The drone's battery slides down between two guides and hangs there by its lid. Please design the body between lid and base.

The guides leave a space of 91 x 194 mm. Inside stand twelve pouch cells, together 80 x 168 mm and 172 mm high, on a floor 5 mm above the body's lower end. Foam 2 mm thick on the long sides should be pressed to 1.3 mm, and 10 mm at each end to about 9 mm; the rest of the wall may stand clear. A circuit board tops out 185 mm above the lower end, with leads looping above it. Lid and base are fixed with M3 screws at (±40,±91.5) from the middle.

The pack weighs about 6.4 kg, gets knocked about by hand and is hosed down. A 32 mm wide rubber buffer goes on the middle of one long side. 800 a year.

A tube of constant section, open at both ends, suits an extrusion, and at this volume its die costs far less than a deep mould. The case is sawn from 6063-T6, tapped at both ends and powder-coated against knocks and chemicals.

Outside it is 90 × 193 mm, which leaves 0.5 mm of play to the guides on each side at nominal size. Usual extrusion limits of about ±1 mm on the 193 mm, with 0.1 mm of powder on each face, could bring it to 194.2 mm, and the pack would jam. The profile must therefore be ordered with 193 ±0.5 mm, which keeps it to 193.7 mm when coated. The wall is 2.2 mm. Bands of it are sunk by 1.5 mm, and these do the pressing: across them the room is 82.6 mm wide, the cells plus two foams at 1.3 mm. Lengthwise it is 185.6 mm, so each end foam is squeezed to 8.8 mm. The bands also stiffen the flat sides, and the middle one takes the buffer.

Each corner has a solid port for an M3 thread, 9 mm long. The 204 mm length leaves 19 mm above the board for the leads.

The part in FreeCAD (millimetres):

```python
"""Battery case."""

import math
import FreeCAD as App
import Part
from FreeCAD import Vector

SIDES = (-1, 1)
UP = Vector(0, 0, 1)
DOWN = Vector(0, 0, -1)
PITCH = {2.5: 0.45, 3: 0.5, 4: 0.7, 5: 0.8, 6: 1, 10: 1.5}  # ISO metric coarse


def tapped(at, along, size, length):
    """A tapped hole, drilled three pitches deeper than its thread."""
    thread = Part.makeCylinder(size / 2, length, at, along)
    drilled = Part.makeCylinder((size - PITCH[size]) / 2, length + 3 * PITCH[size], at, along)
    return thread.fuse(drilled)


def outline(corners):
    """A face through corners (x, y) or (x, y, radius)."""
    points = [Vector(*corner[:2]) for corner in corners]
    arcs = []
    for k, corner in enumerate(corners):
        point = points[k]
        if len(corner) < 3:
            arcs.append((point,))
            continue
        before = (point - points[k - 1]).normalize()
        after = (points[(k + 1) % len(points)] - point).normalize()
        turn, radius = before.getAngle(after), corner[2]
        leg, crown = radius * math.tan(turn / 2), radius * (1 / math.cos(turn / 2) - 1)
        arcs.append((point - before * leg, point + (after - before).normalize() * crown, point + after * leg))
    edges = []
    for k, arc in enumerate(arcs):
        edges.append(Part.LineSegment(arcs[k - 1][-1], arc[0]).toShape())
        if len(arc) > 1:
            edges.append(Part.Arc(*arc).toShape())
    return Part.Face(Part.Wire(edges))


def both_sides(half):
    """The corners of a half outline and their mirror images across the x axis."""
    return [*half, *[(c[0], -c[1], *c[2:]) for c in reversed(half)]]


BATTERY_L = 90
BATTERY_W = 193
CASE_H, CASE_WALL, CASE_R, CASE_BAND, CASE_PORT = 204, 2.2, 4, 1.5, 5
CASE_SCREWS = both_sides([(side * (BATTERY_L / 2 - CASE_PORT), BATTERY_W / 2 - CASE_PORT) for side in SIDES])
CASE_HOLES = [tapped(Vector(x, y, z), along, 3, 9) for x, y in CASE_SCREWS for z, along in ((0, UP), (CASE_H, DOWN))]


def case_section():
    """The outside with its sunk bands, and the room with a screw port in each corner."""
    def quarters(corners):
        return both_sides([*corners, *[(-c[0], *c[1:]) for c in reversed(corners)]])

    def band(x, y):
        return [(x - CASE_BAND, 22, 1), (x, 25, 1), (x, 46, 1), (x - CASE_BAND, 49, 1), (x - CASE_BAND, 68, 1), (x, 71, 1)], [(17, y, 1), (14, y - CASE_BAND, 1)]

    x, y = BATTERY_L / 2, BATTERY_W / 2
    side, end = band(x, y)
    inner_side, inner_end = band(x - CASE_WALL, y - CASE_WALL)
    port = [(x - CASE_WALL, y - 8.2, 1), (x - 8.2, y - 8.2, 3), (x - 8.2, y - CASE_WALL, 1)]
    return quarters([*side, (x, y, CASE_R), *end]), quarters([*inner_side, *port, *inner_end])


outside, room = case_section()
case = outline(outside).extrude(Vector(0, 0, CASE_H))
case = case.cut(outline(room).extrude(Vector(0, 0, CASE_H)))
case = case.cut(CASE_HOLES)

result = case
Part.show(result)
```
